- Body of a laser head's input module, 500 a year. It aligns the optics and leads 40 W to the cooled next module.
- Datum: the fibre-side face. A flange sits here with a 43.98 mm spigot, 5.5 mm long, a 1.5 mm O-ring and four M4 screws on a 58 mm circle, reaching 8.3 mm in.
- Two stops, 43.92 mm across, end at 18 mm. Three M3 screws at radius 18.3 (60°, 180°, 300°) go 5.3 mm deeper.
- A 25 x 2 mm glass lies behind them on a 1.5 mm O-ring. The beam is 16 mm wide there.
- The lens cell's 48 mm flange and shim seat at 27 mm. Its 29.98 mm pilot reaches back up to 4.3 mm; three M3 screws at radius 20.5 (0°, 120°, 240°) go up to 5.3 mm in. The cell ends at 39 mm, or 39.8 mm on its thickest shim, and must not stand out.
- Next module: external M58 x 1 thread with a 56 h6 spigot ahead of it, together 12 mm long, sealed.
- Dry air: G1/8 elbow with a 13.7 mm sealing face, feeding the space between 6.5 and 13.3 mm.

Heat, weight and several coaxial bores point to aluminium 6061, turned from bar, then milled. The body is 66 mm across and 40 mm long, which covers the lens cell by 1 mm, and by 0.2 mm on its thickest shim. The cell's bore and the 56 mm output pilot are cut in one chucking, so lens and next module share an axis.

A 9 mm web separates the stops' seat from the cell's seat. Its two sets of blind M3 holes are 60 degrees apart, so they can overlap in depth. Each ends 1.15 mm short of the opposite seat.

The glass has a 25.2 mm pocket. A 1 mm lip shields its O-ring from the beam and stays 0.15 mm off the glass.

The air port is 12.5 mm from the datum, on a flat 1 mm deep. It runs through the 10 mm wall and opens partly ahead of the stops' brim. Four V grooves ring the output end and leave 3.2 mm of wall over the thread.

The model, in FreeCAD:

```python
"""Barrel."""

import FreeCAD as App
import Part
from FreeCAD import Vector
from math import cos, radians, sin, tan

EDGE = 0.3  # broken edges
GLAND_DEPTH, GLAND_W = 1.15, 2.1  # squeezes the cord by 23 %
RELIEF_OVER = 0.4  # an inside relief is so much wider than its thread
BARREL_D, BARREL_L = 66, 40
GRIP_GROOVES, GRIP_PITCH, GRIP_W, GRIP_FIRST_W, GRIP_ROOT_W, GRIP_ANGLE = 4, 1.6, 1.35, 1.0, 0.4, 60
GRIP_LAST = 38.9  # middle of the last groove
SEAM_EDGE = 0.15
PORT_Z, FLAT_L, FLAT_R = 12.5, 16.4, 32
PORT_D = 9.728
PORT_DRILL = 8.8
PORT_SINK_D = 9.9  # to ISO 16030; the port is tapped right through the wall
SPIGOT_D, STOP_SEAT_Z = 44, 18  # one bore centres the flange's spigot and both stops
GLASS_D, GLASS_T, GLASS_PLAY, GLASS_FLOAT = 25, 2, 0.2, 0.15  # its O-ring holds the cover glass against the rear stop, off the lip
WEB_BORE_D = 19  # a lip of metal stands between the beam and that O-ring
CELL_BORE_D, CELL_FLOOR_Z, CELL_SEAT_Z = 30, 22.3, 27
OUTPUT_D = 58
OUTPUT_L = 6
OUTPUT_RELIEF_W = 1.5
OUTPUT_PILOT_D, OUTPUT_SEAL_Z = 56, 29.2  # H7: centres that module's 56 h6 spigot, and seals on it
GLASS_SEAT_D = GLASS_D + GLASS_PLAY
GLASS_SEAL_D, GLASS_LIP_Z, GLASS_GLAND_Z = GLASS_SEAT_D - 2 * GLAND_W, STOP_SEAT_Z + GLASS_T + GLASS_FLOAT, STOP_SEAT_Z + GLASS_T + GLAND_DEPTH
BOLT_CIRCLE = 58
BOLTS = 4
BOLT_START = 45
BOLT_D = 4
BOLT_DRILL = 3.3
BOLT_THREAD_L = 10
BOLT_DRILL_L = 12.5
STOP_SCREWS = 3
STOP_SCREW_R = 18.3
STOP_SCREW_START = 60
CELL_SCREWS = 3
CELL_SCREW_R = 20.5
M3_D = 3
M3_DRILL = 2.5
M3_THREAD_L = 6.1
M3_DRILL_L = 7.1
DRILL_POINT = 118


def step(d, z0, z1):
    """A turned diameter between two planes."""
    return Part.makeCylinder(d / 2, z1 - z0, Vector(0, 0, z0))


def turned(*points):
    """A closed outline of (radius, z), revolved."""
    outline = [Vector(r, 0, z) for r, z in points]
    section = Part.Face(Part.makePolygon(outline + outline[:1]))
    return section.revolve(Vector(0, 0, 0), Vector(0, 0, 1), 360)


def ring_groove(d, outer_d, z, width):
    """A groove between two diameters."""
    return turned((d / 2, z), (outer_d / 2, z), (outer_d / 2, z + width), (d / 2, z + width))


def rims(shape, *places):
    """The circular edges at (diameter, z)."""
    circles = [e for e in shape.Edges if isinstance(e.Curve, Part.Circle)]
    return [e for e in circles if any(abs(e.Curve.Radius - d / 2) < 1e-4 and (e.Curve.Center - Vector(0, 0, z)).Length < 1e-4 for d, z in places)]


def point_length(d):
    return d / 2 / tan(radians(DRILL_POINT / 2))


def drilling(d, depth, thread_d, thread_l):
    """A drilled hole from z = 0 down, with the drill's point and its tapped length."""
    tapped = [(thread_d / 2, 0), (thread_d / 2, -thread_l), (d / 2, -thread_l)]
    return turned((0, 0), *tapped, (d / 2, -depth), (0, -depth - point_length(d)))


def flipped(hole):
    return hole.rotated(Vector(0, 0, 0), Vector(1, 0, 0), 180)


def polar(r, count, start=0):
    return [(r * cos(radians(start + 360 * k / count)), r * sin(radians(start + 360 * k / count))) for k in range(count)]


BOLT_PLACES = polar(BOLT_CIRCLE / 2, BOLTS, BOLT_START)
CELL_SCREW_PLACES = polar(CELL_SCREW_R, CELL_SCREWS)
STOP_SCREW_PLACES = polar(STOP_SCREW_R, STOP_SCREWS, STOP_SCREW_START)
GRIPS = [(GRIP_LAST - k * GRIP_PITCH, GRIP_W) for k in range(GRIP_GROOVES - 1)]
GRIPS.append((GRIPS[-1][0] - GRIP_PITCH + (GRIP_W - GRIP_FIRST_W) / 2, GRIP_FIRST_W))


def grip_root_d(width):
    return BARREL_D - (width - GRIP_ROOT_W) / tan(radians(GRIP_ANGLE / 2))


seal_d, thread_z = SPIGOT_D + 2 * GLAND_W, BARREL_L - OUTPUT_L
pilot_end, sink = thread_z - OUTPUT_RELIEF_W, (PORT_SINK_D - PORT_DRILL) / 2
bolt_hole = drilling(BOLT_DRILL, BOLT_DRILL_L, BOLT_D, BOLT_THREAD_L)
m3_hole = drilling(M3_DRILL, M3_DRILL_L, M3_D, M3_THREAD_L)

barrel = step(BARREL_D, 0, BARREL_L)
bores = [
    step(WEB_BORE_D, 0, BARREL_L),
    # input side: O-ring seat, bore and seat of the stops, pocket and gland of the cover glass
    step(seal_d, 0, GLAND_DEPTH),
    step(SPIGOT_D, 0, STOP_SEAT_Z),
    step(GLASS_SEAT_D, 0, GLASS_LIP_Z),
    ring_groove(GLASS_SEAL_D, GLASS_SEAT_D, GLASS_LIP_Z, GLASS_GLAND_Z - GLASS_LIP_Z),
    # output side: the lens cell's bore and seat, the head's pilot with its gland, the mounting thread
    step(CELL_BORE_D, CELL_FLOOR_Z, BARREL_L),
    step(OUTPUT_PILOT_D, CELL_SEAT_Z, BARREL_L),
    step(OUTPUT_PILOT_D + 2 * GLAND_DEPTH, OUTPUT_SEAL_Z, OUTPUT_SEAL_Z + GLAND_W),
    step(OUTPUT_D, thread_z, BARREL_L),
    step(OUTPUT_D + RELIEF_OVER, pilot_end, thread_z),
]
for tool in bores:
    barrel = barrel.cut(tool)
barrel = barrel.removeSplitter()

barrel = barrel.makeChamfer(SEAM_EDGE, rims(barrel, (BARREL_D, 0), (BARREL_D, BARREL_L)))
barrel = barrel.makeChamfer(EDGE, rims(barrel, (SPIGOT_D, GLAND_DEPTH), (GLASS_SEAT_D, STOP_SEAT_Z), (CELL_BORE_D, CELL_SEAT_Z), (OUTPUT_PILOT_D, pilot_end), (OUTPUT_D, BARREL_L)))

for z, w in GRIPS:
    root = grip_root_d(w) / 2
    barrel = barrel.cut(turned((BARREL_D / 2, z - w / 2), (root, z - GRIP_ROOT_W / 2), (root, z + GRIP_ROOT_W / 2), (BARREL_D / 2, z + w / 2)))

outward = Vector(1, 0, 0)
port_l = FLAT_R - GLASS_SEAT_D / 2
barrel = barrel.cut(Part.makeBox(BARREL_D, BARREL_D, FLAT_L, Vector(FLAT_R, -BARREL_D / 2, PORT_Z - FLAT_L / 2)))
barrel = barrel.cut(Part.makeCylinder(PORT_D / 2, port_l, Vector(FLAT_R - port_l, 0, PORT_Z), outward))
barrel = barrel.cut(Part.makeCone(PORT_DRILL / 2, PORT_SINK_D / 2, sink, Vector(FLAT_R - sink, 0, PORT_Z), outward))

holes = [flipped(bolt_hole).translated(Vector(x, y, 0)) for x, y in BOLT_PLACES]
holes += [flipped(m3_hole).translated(Vector(x, y, STOP_SEAT_Z)) for x, y in STOP_SCREW_PLACES]
holes += [m3_hole.translated(Vector(x, y, CELL_SEAT_Z)) for x, y in CELL_SCREW_PLACES]
for hole in holes:
    barrel = barrel.cut(hole)

result = barrel.removeSplitter()
Part.show(result)
```
